Where a cylinder drives a crusher jaw, its pin turns in a bush in each of the jaw's two cheeks. A cheek is 40 mm thick, of wear steel of 450 HB, and its bush, 105 mm outside, needs a longer seat than that. Your part lengthens the seat on the cheek's outer side.

Datum: bush axis and the cheek's outer face. The cheek's edge is rounded to 96 mm about the axis. The pin's washer stands 20.5 mm out from the face and must not be touched. At most the cylinder pushes with 1,316 kN, half of it on each cheek. Keep the bush's pressure on its seat under 120 MPa. It stands in the path of rubble. Yearly need: 240.

Each cheek gets 658 kN. On the cheek alone the bush would press with 658 kN ÷ (105 × 40 mm) = 157 MPa. A ring 20 mm long brings the seat to 60 mm, less 1 mm of chamfer, and the pressure to 106 MPa, and it still leaves 0.5 mm to the washer.

I make it of S355, which itself welds easily, and turn it. The cheek's hard steel doesn't: at 40 mm it must be preheated to about 150 °C, kept under 200 °C and welded with low-hydrogen wire, or it can crack beside the seam. The outside is 145 mm, so the wall is 20 mm. Around it 23.5 mm of cheek remains to the edge, enough for a 14 mm fillet weld. A 2 mm chamfer takes the sharp outer edge away from the rubble, and 1 mm at the bore leads the bush in. The 105 mm bore is finished together with the cheek's after welding, so that the bush finds one straight seat.

The model, in CadQuery:

```python
"""Eye boss."""

import cadquery as cq

LEAD_IN = 1
EYE_BOSS_D, EYE_BOSS_T = 145, 20
EYE_BUSH_D = 105

diameter = EYE_BOSS_D
bore = EYE_BUSH_D
length = EYE_BOSS_T

result = (
    cq.Workplane("XY")
    .circle(diameter / 2)
    .extrude(length)
    .faces(">Z")
    .edges()
    .chamfer(2)
    .faces(">Z")
    .workplane()
    .hole(bore)
    .faces(">Z")
    .edges(cq.selectors.RadiusNthSelector(0))
    .chamfer(LEAD_IN)
)
```
